- Carries a rear-facing work lamp outside the back wall of an underwater crawler, one on each side.
- Datum: the lamp's upright axis, 92 mm behind the flat steel wall. The lamp stands on a round foot of 30 mm, with an M10 thread in its underside.
- The foot's seat is 418 mm above ground. The wall's outer edge lies 25 mm outboard of the lamp's axis; inboard the wall is free for 140 mm.
- On one side a service lid reaches up to 13 mm below that seat, and must come off straight aft. It runs from 4 mm outboard of the lamp's axis to 138 mm inboard.
- The lamp weighs 1.1 kg. Crews will grab it: allow 500 N downward at its axis.
- 60 a year, used under water and hosed down.

The lamp stands 92 mm out from the wall, so the root has to resist 500 × 92 = 46 N m. A flat 8 mm plate with a 150 mm weld has a section modulus of 1,600 mm³ there, which gives 29 MPa. No rib is needed below, where the service lid has to come out, and the plate's underside stays 5 mm above that lid.

The wall ends just outboard of the lamp, so the weld runs mostly inboard: 20 mm one way and 130 the other. The plate narrows from 150 mm at the wall to 124 at its free edge, which lies 24 mm behind the lamp's axis, beyond the 30 mm foot. Its corners are rounded to 12 and 20 mm, since people and hoses touch them.

One 11 mm hole takes the lamp's screw from below. Over the service lid a hexagon head would be in the way: an M10 one is 6.4 mm high where only 5 mm are free, so the lid would catch it by 1.4 mm on its way aft. The shelf on that side therefore has its hole countersunk from below, at 90° to 22.5 mm across, for a countersunk M10 × 20 screw that lies flush. The plate is laser-cut S235, painted with the body. The same blank turned over serves the other side, where no lid passes: there the hole stays plain, for a hexagon M10 × 20.

CAD program (build123d, mm):

```python
"""Lamp shelf."""

from math import acos, sin, tan
from build123d import *

CLEAR = {3: 3.2, 4: 4.5, 6: 6.6, 8: 9, 10: 11, 12: 13.5, 20: 21, 26: 27, 30: 31}
REAR_X = 660
LAMP_X = 752
LAMP_Y = 192
SHELF_T = 8
SINK_D = 22.5  # for an M10 countersunk head


def joined(runs):
    """A face bounded by arcs (start, middle, end) and the straight lines between them."""
    edges = []
    for (a, mid, b), following in zip(runs, runs[1:] + runs[:1]):
        if (a - b).length > 1e-6:
            edges.append(Edge.make_three_point_arc(a, mid, b))
        if (b - following[0]).length > 1e-6:
            edges.append(Edge.make_line(b, following[0]))
    face = Face(Wire(edges))
    return face if face.normal_at().Z > 0 else -face


def outline(*corners):
    """A polygon of corners (x, y), or (x, y, radius) where it is rounded."""
    points, runs = [Vector(*c[:2]) for c in corners], []
    for k, (corner, p) in enumerate(zip(corners, points)):
        r = corner[2] if len(corner) > 2 else 0
        back, ahead = (points[k - 1] - p).normalized(), (points[(k + 1) % len(points)] - p).normalized()
        half = acos(back.dot(ahead)) / 2
        runs.append((p + back * r / tan(half), p + (back + ahead).normalized() * (r / sin(half) - r), p + ahead * r / tan(half)) if r else (p, p, p))
    return joined(runs)


with BuildPart() as shelf:
    with BuildSketch():
        add(outline((REAR_X - LAMP_X, 62 - LAMP_Y), (24, 92 - LAMP_Y, 12), (24, 24, 20), (REAR_X - LAMP_X, 20)))
        Circle(CLEAR[10] / 2, mode=Mode.SUBTRACT)
    extrude(amount=SHELF_T / 2, both=True)
    # 90 degrees, from below, on the service lid's side only
    add(Solid.make_cone(SINK_D / 2, 0, SINK_D / 2, Plane.XY.offset(-SHELF_T / 2)), mode=Mode.SUBTRACT)

result = shelf.part
```
